- A one-way gate in the mouth of a floating robot's leaf basket: the stream opens it, and it must shut unaided when the stream stops, afloat or lifted out.
- Datum: the hinge axis, across the robot. Up and aft are positive.
- Basket walls: inner faces 111.7 mm each side of the middle, 2 mm thick, with 3.3 mm holes on the axis.
- A sill runs the full width. Its fore face is 4.1 mm aft and its top 1.4 mm up. It is the only stop for both positions, 80 degrees apart.
- Floor 16 mm below the axis, roof 44 mm above.
- Still water stands 14 mm up. Shut, the lip must rise at least 8 mm above it; open, it must lie at least 5 mm under.
- The stream gives about 2.5 N mm. Shutting may use half of that.
- Chlorinated water, 30,000 a year.

With so little moment to spend, a spring would be too coarse, so gravity shuts the flap. The blade is PP, which just floats: 25 mm high and 1.6 mm thick, about 8 g. Its lip stands 11 mm above still water.

Below the hinge, a boss at each end takes a steel pin of 8 x 18 mm, 7.1 g, on an arm of 8.5 mm. Together they give 121 g mm against the blade's 8 x 12.5 = 100, so the flap rights itself even in air. Under water the blade's weight drops out and the margin grows, to about 1.2 N mm.

Blade and weights sit 1.5 mm ahead of the hinge, so the shut flap leans forward and rests its lower bosses on the sill's face. Open, the blade lies on the sill's top, with its lip about 7 mm under water.

Two 3 mm pins, pressed 12 mm deep into the ends, turn in the basket's holes, and a round spine along the hinge stiffens the blade.

The model, in FreeCAD:

```python
"""Flap. A non-return weir, hinged on x. The origin is on the hinge axis, z is up and y points forward, against the brief's aft. Its two weights shut it with 0.3 to 0.5 N mm in air and up to 1.2 under water; the stream opens it with about 2.5."""

import FreeCAD as App
import Part
from FreeCAD import Vector

FLAP_X = 110.6
FLAP_H = 25
FLAP_T = 1.6
FLAP_AHEAD = 1.5
FLAP_PIN_IN = 12.2
WEIGHT = (8, 18)
WEIGHT_ARM = 8.5
WEIGHT_BOSS = 11


def along_x(d, long, side, y, z=0):
    return Part.makeCylinder(d / 2, long, Vector(side * FLAP_X, y, z), Vector(-side, 0, 0))


def boss(d, long, side, z=0):
    tip = Part.makeCone(d / 2, 0, 0.4, Vector(side * (FLAP_X - long), FLAP_AHEAD, z), Vector(-side, 0, 0))
    return along_x(d, long, side, FLAP_AHEAD, z).fuse(tip)


flap = Part.makeBox(2 * (FLAP_X - 0.2), FLAP_T, FLAP_H, Vector(-FLAP_X + 0.2, FLAP_AHEAD - FLAP_T / 2, 0))
corners = [e for e in flap.Edges if e.CenterOfMass.z > FLAP_H - 0.01 and e.Length < FLAP_T + 0.01]
flap = flap.makeFillet(3, corners)

rod = Part.makeCylinder(1.9, 2 * (FLAP_X - 5), Vector(-FLAP_X + 5, FLAP_AHEAD, 0), Vector(1, 0, 0))
flap = flap.fuse(rod).removeSplitter()

for side in (1, -1):
    flap = flap.fuse(boss(8, FLAP_PIN_IN + 2, side))
    flap = flap.fuse(boss(WEIGHT_BOSS, WEIGHT[1] + 1.4, side, -WEIGHT_ARM)).removeSplitter()
    flap = flap.cut(along_x(2.96, FLAP_PIN_IN, side, 0))
    flap = flap.cut(along_x(WEIGHT[0] - 0.04, WEIGHT[1], side, FLAP_AHEAD, -WEIGHT_ARM))

result = flap.removeSplitter()
Part.show(result)
```
